This cover closes the service opening in the back of an instrument cabinet and carries its fan. The opening is 500 × 304 mm. Measured from its middle, seen from behind with x to the right, M4 nuts sit at x = 0 and ±261, y = ±163. The fan is 120 mm square with a 115 mm air duct and fixings on a 105 mm square; its middle is at (170, −32), and it comes with its own finger guards. A cold vent pipe, 24 mm across its lagging, passes out at (20, 76) and must slide lengthwise as it shrinks. Two trimmers on a circuit board at (233, −108.5) and (233, −121) must be reached by screwdriver with the cover on. The cabinet holds 208 V mains, so the cover must be earthed; its M4 screws have captive toothed washers for this. Forty are needed a year, for indoor use.

It carries little more than a small fan, so a flat sheet of 1.5 mm DC01 is enough, laser cut and powder coated. The teeth of the screws' washers cut through the coat and earth the sheet. At 544 × 348 mm it laps the opening by 22 mm all round, which gives the six 4.5 mm screw holes their land.

The fan gets one open 115 mm hole, the full size of its duct. A perforated field would double as a guard, but at 60% open it would leave only 6200 of 10 400 mm², and guards are already supplied.

The pipe's hole is 24 mm, the size of the lagging, so the foam steadies the pipe and still lets it slide. Two 10 mm holes stand in front of the trimmers; at 12.5 mm pitch they keep 2.5 mm of metal between them. The corners are rounded by 4 mm.

The part in FreeCAD (millimetres):

```python
"""Rear panel. With the fan's opening, a hole that steadies the lagged boil-off pipe, and holes for a screwdriver over the signal board's trimmers"""

import FreeCAD as App
import Part
from FreeCAD import Vector

SKIN = 1.5
REAR_WINDOW = (500, 304)
REAR_Z = 222
REAR_LAP = 22
FAN_BORE = 115
TRIMMER_HOLE = 10
POT_TUBE_D = 12
SLEEVE_T = 6
TRAP_AT = (-66, 156)
POT_TUBES_AT = (46, 21)
BOIL_OFF_Z = 298
BOARD_AT = (-225, 438, 85)
TRIMMER_SCREWS = {"RV1": (-28.5, 8), "RV2": (-16, 8)}
FAN_AT = (-170, 190)
FAN_HOLES = 105
CLEARANCE = {3: 3.4, 4: 4.5, 5: 5.5, 6: 6.6, 8: 9}


def on_panel(x, z):
    """The panel's own point, x to the right as seen from behind, for a place in the cabinet: x to the right as seen from the front, z up from the bench."""
    return Vector(-x, z - REAR_Z, 0)


def corners(w, h):
    return [Vector(i * w / 2, j * h / 2, 0) for j in (-1, 1) for i in (-1, 1)]


REAR_HOLES = [Vector(i * (REAR_WINDOW[0] + REAR_LAP) / 2, j * (REAR_WINDOW[1] + REAR_LAP) / 2, 0) for j in (-1, 1) for i in (-1, 0, 1)]
FAN = on_panel(*FAN_AT)
BOIL_OFF = on_panel(TRAP_AT[0] + POT_TUBES_AT[0], BOIL_OFF_Z)
# The board stands with its x axis down and its y axis along the cabinet's -x
TRIMMERS = [on_panel(BOARD_AT[0] - v, BOARD_AT[2] - u) for u, v in TRIMMER_SCREWS.values()]


def hole(d, at):
    return Part.makeCylinder(d / 2, SKIN, at)


width = REAR_WINDOW[0] + 2 * REAR_LAP
height = REAR_WINDOW[1] + 2 * REAR_LAP
panel = Part.makeBox(width, height, SKIN, Vector(-width / 2, -height / 2, 0))
panel = panel.makeFillet(4, [e for e in panel.Edges if abs(e.Length - SKIN) < 1e-6])

holes = [hole(CLEARANCE[4], at) for at in REAR_HOLES + [FAN + c for c in corners(FAN_HOLES, FAN_HOLES)]]
holes.append(hole(FAN_BORE, FAN))
holes += [hole(TRIMMER_HOLE, at) for at in TRIMMERS]
holes.append(hole(POT_TUBE_D + 2 * SLEEVE_T, BOIL_OFF))

result = panel.cut(holes)
Part.show(result)
```
